We need 80 a year of the outer sleeve of a height-adjustable conveyor stand. It slides over a fixed steel post of 75 x 25 mm and must lock to it at any 25 mm step over 250 mm. The post has a row of 6.5 mm holes in one narrow side and a 7 mm slot for an M6 stop screw in the other. Lock and stop both act 37 mm above the sleeve's foot. The sleeve's top, 425 mm above its foot, takes a cast head with a plug of 75.6 x 25 mm, 40 mm deep. At the lowest setting the plug rests on the post. The load is 1,100 N downward, indoors. A fitter locks it with one hand tool, and the post must not rattle once locked.

Standard S235 tube of 80 x 30 x 2 mm leaves 76 x 26 mm inside, so the post slides with 0.5 mm a side. Sawing it to 425 mm gives the form without tooling.

- **Lock:** a 10.5 mm hole in one narrow side takes an M8 weld nut. Its screw has a 5.5 mm point that stands in a hole of the post: 1,100 N on 24 mm² is 46 MPa in shear.
- **Slit:** 10 mm wide, from the foot up to 320 mm in one broad face. A closed tube would hardly give; this one springs open under the screw and keeps pressing on the post, which stops the rattle.
- **Stop:** an 8 mm hole opposite takes an M6 weld nut for the stop screw.
- **Head:** two 6 mm holes, 40 mm apart and 16 mm below the top, pass both broad faces for pins through the plug.

Outer cut edges are broken 0.4 mm, because hands guide the sleeve. It is powder coated after welding, with the bore masked.

The part in CadQuery (millimetres):

```python
"""Column. The slit in its broad face at +x runs out at the foot; the tube springs there, and keeps the clamp screw pressed on the post."""

import cadquery as cq

TUBE_W, TUBE_H, TUBE_WALL, TUBE_R = 30, 50, 2, 3
WELD_NUT_HOLE = 10.5
COLUMN_W = 80
COLUMN_L = 425
FOOT_H = 36
BASE_TOP = FOOT_H + TUBE_H
COLUMN_FOOT = BASE_TOP + 5  # room for the post's weld
CLAMP_Z = BASE_TOP + 42
SLIT_W = 10  # in the column's broad face at +x, open at its foot
SLIT_L = 320  # its upper end
STOP_NUT_HOLE = 8
HEAD_PIN_D, HEAD_PIN_DROP, HEAD_PIN_PITCH = 6, 16, 40  # grooved pins ISO 8740, flush with both faces of the column
EDGE_BREAK = 0.4  # on cut edges that a hand meets


def rounded_bar(width, height, radius, length):
    return cq.Workplane("XY").rect(width, height).extrude(length).edges("|Z").fillet(radius)


def is_outer_cut_edge(edge):
    """The outer edges of both ends and of the slit, without the tube's long corner edges."""
    c = edge.Center()
    outside = abs(c.x) > TUBE_W / 2 - TUBE_WALL / 4 or abs(c.y) > COLUMN_W / 2 - 0.75 * TUBE_WALL
    along_corner = abs(c.y) > SLIT_W and 1 < c.z < COLUMN_L - 1
    return outside and not along_corner


column = rounded_bar(TUBE_W, COLUMN_W, TUBE_R, COLUMN_L).cut(
    rounded_bar(TUBE_W - 2 * TUBE_WALL, COLUMN_W - 2 * TUBE_WALL, TUBE_R - TUBE_WALL, COLUMN_L)
)
slit = (
    cq.Workplane("YZ", origin=(TUBE_W / 2, 0, 0))
    .slot2D(2 * SLIT_L, SLIT_W, 90)
    .extrude(-TUBE_WALL)
)
column = column.cut(slit)
column = column.edges().filter(is_outer_cut_edge).chamfer(EDGE_BREAK)

weld_nut_hole = (
    cq.Workplane("XZ", origin=(0, -COLUMN_W / 2, CLAMP_Z - COLUMN_FOOT))
    .circle(WELD_NUT_HOLE / 2)
    .extrude(-TUBE_WALL)
)
stop_nut_hole = (
    cq.Workplane("XZ", origin=(0, COLUMN_W / 2, CLAMP_Z - COLUMN_FOOT))
    .circle(STOP_NUT_HOLE / 2)
    .extrude(TUBE_WALL)
)
head_pin_holes = (
    cq.Workplane("YZ", origin=(0, 0, COLUMN_L - HEAD_PIN_DROP))
    .pushPoints([(-HEAD_PIN_PITCH / 2, 0), (HEAD_PIN_PITCH / 2, 0)])
    .circle(HEAD_PIN_D / 2)
    .extrude(TUBE_W, both=True)
)

result = column.cut(weld_nut_hole).cut(stop_nut_hole).cut(head_pin_holes)
```
